One hub has to join a robot's drive shaft to both a track pulley and a road wheel. Take the end face of the shaft's seal sleeve as zero, outwards positive. The shaft is 14.98 across and ends at 19.5, with a 5 x 5 x 16 key centred at 10; a washer 19.5 across and 3 thick and an M5 cap screw pull the hub against the sleeve. A fixed bearing nose, 39 across, ends at -2, and behind -26 it is 42 across. The pulley's 6 mm web has a 46 bore, its outer face at -20 and four M5 screws on a 64 circle coming from inside. The wheel's web sits at 24, with a 52.4 socket 6 deep, a 12 mm hole through its middle for the head of the shaft's screw, and four M5 screws on a 42 circle. Torque reaches 16 Nm, and a kerb puts 1,300 N on the wheel at 40. Wet and dirty; 40 a year.

The fixed nose has to end up inside the hub, so this is a turned piece with a deep recess. I use 6061-T6 bar. The recess is 41 across and 24 deep, which leaves 1 mm round the nose and 2 at its end. The barrel's wall around it is 5.5 mm.

The shaft seat is 20 long. With 2 mm of key standing in the hub over 11 mm of straight flank, 16 Nm presses with 97 MPa, which 6061 stands.

A 76 mm flange, 8 thick, takes the pulley's four screws, and a 45.9 spigot centres its web. The 52 mm barrel centres the wheel and has four blind M5 threads, 11 deep. A 32 x 4 pocket in the outer face makes room for the washer. The outside is powder-coated with the fits masked.

CAD program (FreeCAD, mm):

```python
"""Drive hub. z points outwards from its inner end; the end face of the seal sleeve, the brief's zero, is at z = 24."""

from math import cos, radians, sin
import FreeCAD as App
import Part
from FreeCAD import Vector

PITCH = {3: 0.5, 4: 0.7, 5: 0.8, 6: 1, 8: 1.25}
HUB_KEY = (5, 16, 3)
LEAD_IN = 0.5
HUB = [(45.9, 4), (76, 8), (52, 36)]
PULLEY_PCD = 64
WHEEL_PCD = 42
HUB_RECESS = (41, 24)
HUB_SEAT = (15, 20)
DRIVE_HUB_BORE = [HUB_RECESS, HUB_SEAT, (32, 4)]
END_THREAD = 11


def length(steps):
    return sum(run for _, run in steps)


def ring(pcd, count=4, start=0):
    """Points on a bolt circle."""
    return [(pcd / 2 * cos(radians(start + 360 * k / count)), pcd / 2 * sin(radians(start + 360 * k / count))) for k in range(count)]


def contour(steps, side=1):
    """(radius, z) along a turned outside (side 1) or bore (side -1), with a lead-in on each edge that stands out."""
    points, z = [], 0
    for k, (d, run) in enumerate(steps):
        rises = [side * (d - steps[j][0]) / 2 if 0 <= j < len(steps) else d for j in (k - 1, k + 1)]
        first, last = [0 if rise < 0.8 else LEAD_IN if rise > 2 and d > 30 else 0.3 for rise in rises]
        points += [(d / 2 - side * first, z), (d / 2, z + first), (d / 2, z + run - last), (d / 2 - side * last, z + run)]
        z += run
    return list(dict.fromkeys(points))


def half_section(steps, bore):
    points = [Vector(r, 0, z) for r, z in contour(steps) + contour(bore, -1)[::-1]]
    return Part.Face(Part.makePolygon(points + points[:1]))


def holes(z, points, d, depth):
    """Cylinders to cut, from z downwards."""
    return [Part.makeCylinder(d / 2, depth, Vector(x, y, z - depth)) for x, y in points]


def tapped(z, points, m, depth):
    """Blind threads, drilled three pitches deeper."""
    return holes(z, points, m, depth) + holes(z, points, m - PITCH[m], depth + 3 * PITCH[m])


def keyway_top(key, d):
    return d / 2 + key[0] - key[2] + 0.3


def keyway(key, d, run):
    return Part.makeBox(keyway_top(key, d), key[0], run, Vector(0, -key[0] / 2, 0))


def hub(bore):
    shape = half_section(HUB, bore).revolve(Vector(0, 0, 0), Vector(0, 0, 1), 360)
    cutters = holes(length(HUB[:2]), ring(PULLEY_PCD, start=45), 5, HUB[1][1])
    cutters += tapped(length(HUB), ring(WHEEL_PCD), 5, END_THREAD)
    for cutter in cutters:
        shape = shape.cut(cutter)
    return shape


result = hub(DRIVE_HUB_BORE)
result = result.cut(keyway(HUB_KEY, HUB_SEAT[0], length(DRIVE_HUB_BORE[:2]))).removeSplitter()
Part.show(result)
```
